The magnet of our gas valve works through a sealed tube. This part holds the tube in the valve block, seals it, and leads the magnetic field into the armature. Heights are from a ledge in the block.

- **Block:** 18 mm chamber below the ledge; 22 mm bore above it up to 3.8 mm, for a 19 × 1.5 O-ring; M24 × 1 thread from 6 to 13 mm, where the block's top face lies.
- **Flat spring:** 22 mm disc, 0.15 mm thick, clamped by its rim on the ledge. Its middle rises 0.75 mm.
- **Armature:** 14.5 mm across, with an 8 mm hollow, sliding on the axis with 0.25 mm of gap all round.
- **Tube:** non-magnetic stainless steel, 16 mm outside, 15 mm inside, welded in from above.
- **Flux washer:** flat, 31.2 mm across. It must rest on this part, not on the block.

Dry nitrogen reaches 10 bar gauge. Tightening torque is 8 N m. 1,500 a year, one per valve.

This piece is both pressure part and magnet iron, and it meets the gas. Stainless 430 is magnetic, welds to the tube and needs no plating, which a plain steel would. It is turned, drilled and passivated.

The armature slides in a 15 mm bore. About 10 mm of its length faces the armature, π × 15 × 10.2 = 480 mm², four times the armature's own 115 mm² of iron, so the 0.25 mm gap costs little field.

The height is 13 mm. On the 0.15 mm spring the top stands 0.15 mm above the block, so the washer rests here. For the same reason the spanner grips in two 2 mm holes, not on a raised hexagon.

The lower rim clamps the spring outside 18 mm. Inside it, a 1 mm recess leaves room for the arms' 0.75 mm rise.

Gas lifts the base with 1 × 380 mm² = 380 N. Tightening gives about 8/(0.2 × 0.024) = 1.7 kN. The O-ring groove is 1.2 mm deep, a 20% squeeze.

The part in FreeCAD (millimetres):

```python
"""Tube base. It is the flux sleeve as well, and leads the field from the washer into the armature.

z = 0 is its lower rim, which lies on the flat spring, 0.15 above the block's ledge.
"""

import FreeCAD as App
import Part
from FreeCAD import Vector

PLAY = 0.04
GROOVE_W = 2
GROOVE_DEPTH = 1.2
EDGE = 0.3
TUBE_TAP_D = 24
TUBE_SEAT_D = 22
CHAMBER_D = 18
BASE_H, BASE_THREAD_Z, BASE_GROOVE_Z, BASE_RECESS = 13, 8.9, 2.3, 1
SPANNER_D, SPANNER_DEPTH, SPANNER_PITCH = 2, 3, 19.5
TUBE_BORE = 15
TUBE_D = 16
TUBE_FOOT = 11.5
WELD_PLAY = 0.03


def half_section(*points):
    """The face that a turned piece is revolved from, given as (diameter, z) corners."""
    corners = [Vector(d / 2, 0, z) for d, z in points]
    return Part.Face(Part.makePolygon(corners + corners[:1]))


def turned(*points):
    return half_section(*points).revolve(Vector(0, 0, 0), Vector(0, 0, 1), 360)


def groove(root, z0, z1):
    return turned((root, z0), (2 * root, z0), (2 * root, z1), (root, z1))


land, socket = TUBE_SEAT_D - PLAY, TUBE_D + WELD_PLAY
part = turned(
    (CHAMBER_D, 0), (land - 0.6, 0), (land, 0.3), (land, BASE_THREAD_Z - 1), (TUBE_TAP_D, BASE_THREAD_Z),
    (TUBE_TAP_D, BASE_H), (socket, BASE_H), (socket, TUBE_FOOT), (TUBE_BORE, TUBE_FOOT),
    (TUBE_BORE, BASE_RECESS + EDGE), (TUBE_BORE + 2 * EDGE, BASE_RECESS), (CHAMBER_D - 1, BASE_RECESS))
part = part.cut(groove(TUBE_SEAT_D - 2 * GROOVE_DEPTH, BASE_GROOVE_Z - GROOVE_W / 2, BASE_GROOVE_Z + GROOVE_W / 2))
for y in (-SPANNER_PITCH / 2, SPANNER_PITCH / 2):
    part = part.cut(Part.makeCylinder(SPANNER_D / 2, SPANNER_DEPTH, Vector(0, y, BASE_H - SPANNER_DEPTH)))

result = part
Part.show(result)
```
